The operator of a manual hoist pulls an endless chain over this wheel. The wheel turns the drive shaft and, by screwing along it, also clamps the brake.

The chain has 5 mm wire, 32 mm pitch and 19 mm width; one turn must take 448 mm of it. Allow 25 N m, with about 1.7 kN of clamp force.

Depths run outward from the brake lining that the wheel presses on. This lining is 70 mm outside and 36.3 mm inside. A 35.9 mm boss inside it ends 0.3 mm short of its face, and the linings may wear by 2 mm in all. The shaft's thread is Tr 16 x 24 (P4), six starts, right-hand, from 3.7 to 21.2 mm. There a stop washer must leave the wheel 0.5 mm of free travel. The chain's mid-plane is at 17.7 mm. A cover leaves a radius of 90 mm and a depth of 35.7 mm; pawl pins, 51 mm from the axis, reach 0.6 mm. Three 14 mm stays, one 60 mm and two 75.6 mm from the axis, end 0.3 mm short of the lining's face; the shaft's end float can bring the wheel 0.9 mm nearer to them. Dusty, damp air; 8,000 a year.

One turn of 448 mm is 14 links, so the rim has seven pockets for flat links and a groove for upright ones. Pockets all round a rim cannot be drawn from a two-part mould. The wheel is sand cast in iron with a ring core that forms them. They are 21.9 mm wide for 19 mm links, which allows for the roughness and spread of a casting.

The wheel is 158 mm across and 30 mm wide, hollowed from both sides to a 6 mm web to save weight.

The rim's inner side is a turned face 3.2 mm from the lining, 3.5 mm clear of the stays. Lining wear of 2 mm and shaft float of 0.9 mm take 2.9 mm of that, which leaves 0.6 mm. A rim that reached as far inward from the chain as it does outward would lie 1 mm nearer and could rub on the stays by 0.4 mm.

The hub carries a 70 mm face that presses straight on the lining, at 1.7 kN / 2,714 mm² = 0.6 MPa. A recess 38 mm wide and 2 mm deep lets the face follow the wearing linings without landing on the boss. The hub ends 20.7 mm from the lining, which leaves 0.5 mm to the stop washer. On a 24 mm lead that is 7.5 degrees of turn.

Hub face, recess, outer end, thread and the rim's inner side are machined after casting; the face must run square to the thread to press evenly, and the end sets the 0.5 mm to the stop washer, which a raw casting would not hold.

The model, in CadQuery:

```python
"""Hand wheel. z runs outward from the chain's mid-plane; the brake lining's face is at z = -17.7.

The constants ending in _AT and _END count from the middle of the hoist, where the chain's mid-plane is at 64.
"""

from math import cos, hypot, pi, radians, sin, sqrt, tan
import cadquery as cq

END_PLAY = 0.5
JOURNAL_END = 32
BRAKE_THREAD, BRAKE_PITCH, BRAKE_STARTS = 16, 4, 6  # Tr 16 x 24 (P4): too steep to wedge on the linings or on the stop washer
BRAKE_LEAD, BRAKE_CORE = BRAKE_PITCH * BRAKE_STARTS, BRAKE_THREAD - BRAKE_PITCH
THREAD_ANGLE = 30
CREST_PLAY = 0.25
SEAT_AT, SEAT_T, SEAT_L, BOSS_D, LINING_D, LINING_T = JOURNAL_END + END_PLAY, 5, 13.5, 36, 70, 2.5
RATCHET_T = 3.8
SEAT_END = SEAT_AT + SEAT_L
RATCHET_AT = SEAT_AT + SEAT_T + LINING_T
HUB_AT, HUB_END, HUB_RECESS = RATCHET_AT + RATCHET_T + LINING_T, 67, (BOSS_D + 2, 2)  # the recess leaves 2.3 for lining wear
WHEEL_AT, WHEEL_D, WHEEL_W, WHEEL_WEB, WHEEL_DISH, WHEEL_RIM, WHEEL_POCKETS = 64, 158, 31, 6, 54, 65, 7
HAND_CHAIN = (5, 32, 19)
RIM_GAP = 3.2  # from the lining's face to the rim's turned inner side: clears the stays when the linings are worn


def turned(outline):
    points = [(0, outline[0][1]), *outline, (0, outline[-1][1])]
    return cq.Workplane("XZ").polyline(points).close().revolve(360, (0, 0, 0), (0, 1, 0))


def around(body, count):
    """Copies of a body, evenly spaced about z."""
    turns = [cq.Location((0, 0, 0), (0, 0, 1), 360 / count * i) for i in range(count)]
    return cq.Workplane("XY").newObject([body.val().moved(turn) for turn in turns])


def pitch_radius(chain, pockets):
    return hypot(chain[1] / sin(pi / 2 / pockets), chain[0] / cos(pi / 2 / pockets)) / 2


def pocket_wheel(chain, pockets, diameter, width, play=0.3):
    """A flanged wheel about z: pockets for the lying links, a groove for the upright ones, wedge teeth between."""
    d, pitch, link_w = chain
    radius, half = pitch_radius(chain, pockets), pi / pockets
    floor = sqrt(radius**2 - (pitch + d) ** 2 / 4) - d / 2
    root = sqrt(radius**2 - (pitch - d) ** 2 / 4) - link_w / 2 - play
    groove, side = d / 2 + 0.7 + play, link_w / 2 + 0.45 + play

    sections = []
    for z in (-side, 0, side):
        tooth = pitch / 2 - d - play + 0.45 * (abs(z) - groove)
        flank = [(x, x * tan(half) - tooth / cos(half)) for x in (floor, diameter / 2 + 1)]
        points = [(x, -y, z) for x, y in flank] + [(x, y, z) for x, y in flank[::-1]]
        sections.append(cq.Wire.makePolygon([cq.Vector(*p) for p in points], close=True))
    pocket = (
        cq.Workplane(obj=cq.Solid.makeLoft(sections, True).clean())
        .edges()
        .filter(lambda e: e.Center().x < diameter / 2 and abs(e.Center().z) > side - 1)
        .fillet(2)
    )

    channel = (
        cq.Sketch()
        .polygon([
            (root, -groove),
            (diameter / 2 + 1, -groove - 1.5),
            (diameter / 2 + 1, groove + 1.5),
            (root, groove),
            (root, -groove),
        ])
        .vertices("<X")
        .fillet(d / 2)
    )
    return (
        cq.Workplane("XY")
        .cylinder(width, diameter / 2)
        .cut(cq.Workplane("XZ").placeSketch(channel).revolve(360, (0, 0, 0), (0, 1, 0)))
        .cut(around(pocket, pockets))
    )


WHEEL_TURN = 90
ROOT_W = BRAKE_PITCH / 2 - (BRAKE_PITCH / 2 + 2 * CREST_PLAY) * tan(radians(THREAD_ANGLE / 2))
WHEEL_GROOVE = (BRAKE_THREAD / 2 + CREST_PLAY, BRAKE_CORE / 2, ROOT_W, SEAT_END - BRAKE_PITCH + BRAKE_LEAD * WHEEL_TURN / 360 - WHEEL_AT)


def thread_groove(root, crest, width, z):
    """One turn of one start."""
    depth = 1.1 * (crest - root)
    mouth = width / 2 + abs(depth) * tan(radians(THREAD_ANGLE / 2))
    helix = cq.Wire.makeHelix(BRAKE_LEAD, BRAKE_LEAD, root, center=cq.Vector(0, 0, z))
    return (
        cq.Workplane("XZ")
        .polyline([(root, z - width / 2), (root + depth, z - mouth), (root + depth, z + mouth), (root, z + width / 2)])
        .close()
        .sweep(helix, isFrenet=True)
    )


def wheel_casting():
    dish = turned([(WHEEL_DISH, WHEEL_WEB / 2), (WHEEL_RIM, WHEEL_W / 2)])
    hub = turned([(LINING_D / 2, HUB_AT - WHEEL_AT), (LINING_D / 2 + 2, -WHEEL_WEB / 2), (BOSS_D / 2 + 1, WHEEL_WEB / 2), (BOSS_D / 2, HUB_END - WHEEL_AT)])
    return (
        pocket_wheel(HAND_CHAIN, WHEEL_POCKETS, WHEEL_D, WHEEL_W, play=1)
        .cut(dish)
        .cut(dish.rotate((0, 0, 0), (1, 0, 0), 180))
        .union(hub)
        .edges("%CIRCLE")
        .filter(lambda e: LINING_D / 2 + 1 < e.radius() < WHEEL_DISH + 1)
        .fillet(4)
    )


wheel = (
    wheel_casting()
    .faces("<Z")
    .workplane(origin=(0, 0, 0))
    .cboreHole(BRAKE_CORE, *HUB_RECESS)
    .cut(cq.Workplane("XY", origin=(0, 0, HUB_AT - WHEEL_AT)).circle(WHEEL_D / 2 + 1).circle(WHEEL_DISH).extrude(RIM_GAP))
    .cut(around(thread_groove(*WHEEL_GROOVE), BRAKE_STARTS))
)

result = wheel
```
